- Three of these hang under a spring-borne disc. They hold it down against its springs and centre it while it is free.
- Datum: a flat seat in the disc's underside, with an M5 thread 6.5 deep.
- Each passes down through a fixed plastic bush, bore Ø11. The bush opens downward in a 45° cone, from Ø11 at 17.5 below the datum to Ø17 at 20.5.
- Free disc: the springs pull the three into their cones with about 46 N in all, and the disc must sit without play.
- Sealed disc: it sinks 3 and must then be able to shift 1.5 in any direction. It can sink 6 at most.
- A spring, 22 inside, surrounds each one.
- Up to 200 °C at the disc, clean room, no grease.
- 360 a year.

Two states decide the shape: no play when free, 1.5 of play when sealed. A cone does both. Drawn up, it fills the bush's 45° seat; lowered by 3, it has left the seat and only the stem stands in the Ø11 bore. A stem of Ø8 then has 1.5 all round.

The head is Ø14 and 1 high. Above it the cone narrows to the stem over 3 mm. The length of 20 puts the cone's Ø14 edge 19 below the datum, where the bush's cone has the same diameter. The two meet from Ø11 to Ø14.

The Ø5.2 bore takes an M5 screw from below, which clamps the sleeve to the disc. A screw 25 long leaves 5 in the thread.

The springs load each with only about 15 N; the screw's clamping is the greater load. Tightened to 2 N m, the screw presses with about 2 kN, or 69 MPa on the stem's 29 mm². At 200 °C 304 yields at about 125 MPa, so it holds at that torque, and it is chosen for heat and cleanliness. It is turned from bar.

The part in CadQuery (millimetres):

```python
"""Guide sleeve. z = 0 is the head's lower end, 20 below the datum; z points up to the disc."""

import cadquery as cq

SPRING_L = 20
SLEEVE_D = 8
SLEEVE_BORE = 5.2
SLEEVE_HEAD_D = 14
SLEEVE_HEAD_H = 1

r, bore, head = SLEEVE_D / 2, SLEEVE_BORE / 2, SLEEVE_HEAD_D / 2
guide = (
    cq.Workplane("XZ")
    .polyline([
        (bore, 0),
        (head, 0),
        (head, SLEEVE_HEAD_H),
        (r, SLEEVE_HEAD_H + head - r),
        (r, SPRING_L),
        (bore, SPRING_L),
    ])
    .close()
    .revolve(360, (0, 0), (0, 1))
)

result = guide
```
